Carries one end of a tilting underwater camera head, about 3 kg in air, inside a vehicle's side wall. 40 a year; salt water.

Datum: the tilt axis; aft and up positive, mm.

- The head's pivot has a pilot 8 across and 4 long, and a 30 flange with M4 threads at (0, ±10.5).
- A screw head 10 across, 22 from the axis, turns with the camera and lies straight aft when it looks level. It must be free over ±90° and stopped soon after, against 1.0 N m.
- With the pivot screws out and the camera level, the head must leave by sliding aft and then down.
- A beam end at (97, 72) has M5 threads 28 × 16 apart and 4 mm pins at ±14. The side wall's M5 screw arrives at (-35, -4).
- It also carries a lamp, by an M5 screw at (-47, 47), and a zinc anode with an M4 screw at (0, 53). A spare hole at (8, 41) passes an M5 screw.
- The outer face lies flat on the wall. A float begins 87 above the axis.

All the work is in the outline, so this is a flat part: 6 mm 6061 plate, laser-cut, drilled and anodised. The anode's seat, 16 mm across on the inner face, and its thread are masked and stay bare, since the zinc protects only a plate that it touches metal to metal.

The stop is a curved slot on a 22 mm radius, 11 mm wide for the 10 mm screw head. Its ends catch the head at about 92° each way, where 1.0 N m makes 1.0 / 0.022 = 45 N.

For removal, two straight gates run aft from the pivot and from the slot, 8.3 mm wide for the pilot and 12 mm for the stop. They break out through the sloping rear edge, so the head slides back and drops. The pivot's two M4 screws sit above and below the gate and hold the flange to both lips.

Those screws and the lamp's are countersunk in the outer face, which keeps it flat on the wall. The wall's own screw finds an M5 thread in the plate, and the anode an M4. The beam's screws and pins pass through plain holes. The top edge ends 86 mm above the axis, 1 mm under the float.

The part in build123d (millimetres):

```python
"""Port hanger: x points aft, y up, and the tilt axis is at (-232, 185). The outer face, which lies on the wall, is at z = 6."""

import functools
from collections import namedtuple
from build123d import *

UP = (0, 0, 1)
DOWN = (0, 0, -1)
SIDES = (1, -1)
ON_BASE = (Align.CENTER, Align.CENTER, Align.MIN)
UNF = 11.11  # 7/16-20 UNF stem of miniature subsea bulkhead connectors
PITCH = {3: 0.5, 4: 0.7, 5: 0.8, 6: 1, 7: 0.75, 8: 1.25, UNF: 1.27}
CLEAR = {3: 3.4, 4: 4.5, 5: 5.5, 6: 6.6, 8: 9}
SINK = {3: 6.8, 4: 9, 5: 11.2}  # countersinks for ISO 10642 heads
DOWEL_D = 4
DOWEL_OUT = 6
Drilled = namedtuple("Drilled", "at along d depth sink flat ream tap thread", defaults=(0, False, False, 0, 0))


def tapped(at, along, size, thread):
    """A tapped hole, drilled three pitches deeper than its thread."""
    return Drilled(at, along, round(size - PITCH[size] + 0.01, 1), thread + 3 * PITCH[size], tap=size, thread=thread)


def dowel_hole(at, along, depth=DOWEL_OUT + 0.5):
    return Drilled(at, along, DOWEL_D + 0.1, depth, sink=DOWEL_D + 1)


def four(u, v, du, dv):
    return [(u + i * du, v + j * dv) for i in SIDES for j in SIDES]


FLOAT_Z = 272
HANGER_T = 6
DECK_Y = -135
DECK_H = 30
DECK_Z = FLOAT_Z - DECK_H / 2
FOOT_PATTERN = (14, 8)  # half pitches of the four screws in each beam end and bracket foot
FOOT_DOWELS = [k * FOOT_PATTERN[0] for k in SIDES]
TILT_Y = -232
TILT_Z = 185
TILT_RANGE = 90
TILT_OVERRUN = 1
STOP_R = 22
STOP_D = 10
PIVOT_SCREW = 10.5
PIVOT_PILOT = 8
HANGER_SCREW, AUX_SCREW, HANGER_ANODE, HANGER_SPARE_HOLE = (-267, 181), (-279, 232), (TILT_Y, 238), (-224, 226)
GATE_W, GATE_MOUTH, GATE_L = PIVOT_PILOT + 0.3, STOP_D + 2, 60
HANGER_OUTLINE = [(-276, 150, 20), (-216, 150, 30), (-140, 240, 20), (-113, 240, 4), (-113, FLOAT_Z - 1, 4), (-230, FLOAT_Z - 1, 30), (-292, 244, 8), (-292, 220, 10), (-276, 192, 30)]
HANGER_HOLES = [*[Drilled((*p, HANGER_T), DOWN, CLEAR[5], HANGER_T + 2) for p in four(DECK_Y, DECK_Z, *FOOT_PATTERN)],
                *[dowel_hole((DECK_Y + u, DECK_Z, HANGER_T), DOWN, HANGER_T + 2) for u in FOOT_DOWELS], tapped((*HANGER_ANODE, HANGER_T), DOWN, 4, HANGER_T + 2),
                tapped((*HANGER_SCREW, HANGER_T), DOWN, 5, HANGER_T + 2), Drilled((*HANGER_SPARE_HOLE, HANGER_T), DOWN, CLEAR[5], HANGER_T + 2)]


def hanger_holes(side):
    """The screws of the pivot and of the lamp are sunk in the face that lies on the side plate."""
    sunk = [(AUX_SCREW, 5), *[((TILT_Y, TILT_Z + k * PIVOT_SCREW), 4) for k in SIDES]]
    return [*HANGER_HOLES, *[Drilled((*p, HANGER_T * (side > 0)), (0, 0, -side), CLEAR[size], HANGER_T + 2, sink=SINK[size]) for p, size in sunk]]


def outline(corners):
    """A polygon whose corners are rounded or chamfered."""
    with BuildSketch(mode=Mode.PRIVATE) as sketch:
        with BuildLine():
            Polyline(*[c[:2] for c in corners], close=True)
        make_face()
        for u, v, size in (c for c in corners if len(c) > 2):
            corner = sketch.vertices().sort_by_distance((u, v, 0))[0]
            if size > 0:
                fillet(corner, size)
            else:
                chamfer(corner, -size)
    return sketch.sketch


def drill(holes):
    """Cuts the holes in the part being built: drill point, thread at its major diameter, countersink."""
    for size in dict.fromkeys(hole[2:] for hole in holes):
        hole = Drilled(None, None, *size)
        with Locations(*[Plane(h.at, z_dir=h.along) for h in holes if h[2:] == size]):
            Cylinder(hole.d / 2, hole.depth, align=ON_BASE, mode=Mode.SUBTRACT)
            if not hole.flat:
                with Locations((0, 0, hole.depth)):
                    Cone(hole.d / 2, 0, 0.3 * hole.d, align=ON_BASE, mode=Mode.SUBTRACT)
            if hole.tap:
                Cylinder(hole.tap / 2, hole.thread, align=ON_BASE, mode=Mode.SUBTRACT)
            if hole.sink:
                Cone(hole.sink / 2, 0, hole.sink / 2, align=ON_BASE, mode=Mode.SUBTRACT)


@functools.cache
def hanger_profile():
    with BuildSketch(mode=Mode.PRIVATE) as sketch:
        add(outline(HANGER_OUTLINE))
        sweep_half = TILT_RANGE + TILT_OVERRUN
        with BuildLine(mode=Mode.PRIVATE):
            track = CenterArc((TILT_Y, TILT_Z), STOP_R, -sweep_half, 2 * sweep_half)
        SlotArc(track, STOP_D + 1, mode=Mode.SUBTRACT)  # its ends are the tilt's hard stops
        for start, width in ((0, GATE_W), (STOP_R + 2, GATE_MOUTH)):
            with Locations((TILT_Y + start + GATE_L / 2, TILT_Z)):
                SlotCenterToCenter(GATE_L, width, mode=Mode.SUBTRACT)
    return sketch.sketch


profile = hanger_profile()
thickness = HANGER_T
holes = hanger_holes(1)

with BuildPart() as piece:
    extrude(profile, amount=thickness, dir=UP)
    drill(holes)

result = piece.part
```
